This is the first segment of a robot's finger, which swings 90° in a 16.5 mm wide slot on a 4 mm pin, the datum. A servo rod, 4 mm wide, pulls with up to 120 N on a 2 mm cross pin 6.5 mm out and 6.5 mm toward the palm; the fingertip, with a tongue 8 mm wide, turns on another 2 mm pin 34 mm out and 9 mm toward the palm. A steel link, 1.5 mm thick with 3.8 mm eyes, crosses the segment in its middle plane, from 5 mm out and 5 mm toward the back to 35 mm out and 15.5 mm toward the palm. Its near end turns on a 2 mm pin fixed in the palm, which in the outer fingers crosses the whole slot; the segment has to clear this pin from 15° back to 75° toward the palm. The closed finger holds 25 N at 39 mm from the datum, in dry rooms, and 160 segments are needed a year.

The link has to cross the segment from back to palm, which calls for a slanting tunnel inside a rounded body. Printing in PA12 makes that in one piece, and the nylon runs on the steel knuckle pin without a bush.

The root is 16.2 mm wide, which leaves 0.15 mm a side in its slot, and is bored 4.2 mm. A slot of 4.6 mm takes the servo rod, and the tunnel is 2.4 mm wide. At the far end a fork of 8.4 mm takes the fingertip's tongue between cheeks of 3.8 mm. The palm side is cut away there, so the tip can curl.

Both 2 mm pins are glued into 2.06 mm holes. Printing holds only about 0.2 mm, so these holes and the knuckle's bore are printed 0.3 mm smaller than the model has them, and reamed to its size afterwards. The servo's pin, 14 mm long, bears on 14 − 4.6 = 9.4 mm of nylon: 120 N / (2 × 9.4) = 6.4 MPa, which PA12 can take.

The model, in build123d:

```python
"""Finger phalanx. The knuckle pin lies along y through the origin; out along the finger is -z, and toward the palm is -x."""

import math
from types import SimpleNamespace as Sizes
from build123d import *

PHALANX_ROWS = [(-38, -16, -4, -7, 7, 3), (-34, -18, -1, -8, 8, 3.2), (-22, -15, 3, -8, 8, 3), (-12, -12, 7, -8, 8, 3.2), (-8, -10, 6, -7.5, 7.5, 3.2)]
BOND = 0.06
FINGER_WIDTH = 16
FINGER = Sizes(joint=(-9, -34), drive=(-6.5, -6.5), anchor=(5, -5), curl=(-15.5, -35), link_t=1.5, fork=8.4)
ADD = Mode.ADD
CUT = Mode.SUBTRACT
TOP = Plane.XY
FRONT = Plane.XZ  # sketches in x, z; features on it are given from y to y
CENTRE = ((0, 0),)


def polar(radius, angle):
    return radius * math.cos(math.radians(angle)), radius * math.sin(math.radians(angle))


def outline(plane, corners, grow=0):
    """A sketch through corners (u, v) or (u, v, radius)."""
    turn = sum(a[0] * b[1] - a[1] * b[0] for a, b in zip(corners, [*corners[1:], corners[0]]))
    with BuildSketch(plane) as sketch:
        Polygon(*[c[:2] for c in (corners if turn > 0 else corners[::-1])], align=None)
        for u, v, radius in (c for c in corners if len(c) > 2 and c[2]):
            fillet(sketch.vertices().sort_by_distance((u, v, 0))[0], radius)
        if grow:
            offset(amount=grow, kind=Kind.INTERSECTION)
    return sketch.sketch


def start_of(plane, a, b):
    return plane.offset(-max(a, b) if plane is FRONT else min(a, b))


def prism(plane, corners, a, b, mode=ADD, grow=0):
    """Extrudes an outline from a to b."""
    return extrude(outline(start_of(plane, a, b), corners, grow), abs(b - a), dir=plane.z_dir, mode=mode)


def rounds(plane, diameter, a, b, at=CENTRE, mode=ADD):
    """Extrudes circles from a to b."""
    with BuildSketch(start_of(plane, a, b)) as sketch:
        with Locations(*[tuple(p[:2]) for p in at]):
            Circle(diameter / 2)
    return extrude(sketch.sketch, abs(b - a), dir=plane.z_dir, mode=mode)


def holes(plane, diameter, a, b, at=CENTRE):
    rounds(plane, diameter, a, b, at, CUT)


def oval(plane, level, u0, u1, v0, v1, fullness, widest):
    """A closed superellipse on the plane, raised to level."""
    points = []
    for k in range(20):
        c, s = polar(1, 81 + 18 * k)
        reach = (abs(c) ** fullness + abs(s) ** fullness) ** (-1 / fullness)
        v = widest + reach * s * (v1 - widest if s > 0 else widest - v0)
        points.append(plane.from_local_coords(((u0 + u1 + reach * c * (u1 - u0)) / 2, v, level)))
    return Wire([Edge.make_spline(points, periodic=True, parameters=list(range(21)))])


def evenly(rows):
    """Rows at even steps, on curves that pass through the given ones and never overshoot them."""
    steps = [math.hypot(b[0] - a[0], max(abs(v - u) for u, v in zip(a[1:5], b[1:5]))) for a, b in zip(rows, rows[1:])]
    rates = [[(v - u) / h for u, v in zip(a, b)] for a, b, h in zip(rows, rows[1:], steps)]
    slopes = [rates[0], *([2 * p * q / (p + q) if p * q > 0 else 0 for p, q in zip(a, b)] for a, b in zip(rates, rates[1:])), rates[-1]]
    out, count = [], round(1.7 * len(rows))
    for i in range(count):
        s, k = i * sum(steps) / (count - 1), 0
        while k < len(steps) - 1 and s > steps[k]:
            s, k = s - steps[k], k + 1
        t, h = s / steps[k], steps[k]
        weights = ((1 + 2 * t) * (1 - t) ** 2, t * t * (3 - 2 * t), t * (1 - t) ** 2 * h, t * t * (t - 1) * h)
        out.append([sum(w * v for w, v in zip(weights, column)) for column in zip(rows[k], rows[k + 1], slopes[k], slopes[k + 1])])
    return out


def sculpted(rows, inset=0, plane=TOP, shut=(False, False)):
    """A loft through rows. With inset it is the room inside, which runs past the open ends and stops short of the shut ones."""
    rows = evenly([(*r[:6], r[6] if len(r) > 6 else (r[3] + r[4]) / 2) for r in rows])
    if inset:
        inner = []
        for k, row in enumerate(rows):
            a, b = rows[max(k - 1, 0)], rows[min(k + 1, len(rows) - 1)]
            sides = [row[i] + inset * math.hypot(1, (b[i] - a[i]) / (b[0] - a[0])) * (1 if i % 2 else -1) for i in range(1, 5)]
            if not (shut[0] and row[0] < rows[0][0] + inset or shut[1] and row[0] > rows[-1][0] - inset):
                inner.append([row[0] - 0.3 * (k == 0) + 0.3 * (k == len(rows) - 1), *sides, *row[5:]])
        rows = inner
    return Solid.make_loft([oval(plane, *row) for row in rows])


half_width, fork = FINGER_WIDTH / 2, FINGER.fork / 2
with BuildPart() as phalanx:
    add(sculpted(PHALANX_ROWS))
    prism(FRONT, [(3.6, 3.6, 3.4), (3.6, -2, 3), (0, -5, 2), (0, -11), (-10, -11), (-10, -2, 2.5), (-3, 3.6, 3)], -half_width - 0.1, half_width + 0.1)
    prism(FRONT, [(10, 8), (10, -9), (-2, -9), (-5, -11), (-14, -11), (-14, 8)], -2.3, 2.3, CUT)
    prism(FRONT, [(7, -8), (-6, -8), (-17, -30), (-6, -30)], -1.2, 1.2, CUT)  # tunnel for the link
    prism(FRONT, [(4, -28.5), (-8, -27), (-22, -19), (-22, -45), (4, -45)], -fork, fork, CUT)
    prism(FRONT, [(-13, -36), (-13.5, -30), (-22, -20), (-22, -45), (-8, -45), (-10, -38)], -10, 10, CUT)  # room for the tip to curl
    holes(FRONT, 4.2, -10, 10)
    holes(FRONT, 2 + BOND, -10, 10, [FINGER.drive, FINGER.joint])

result = phalanx.part
```
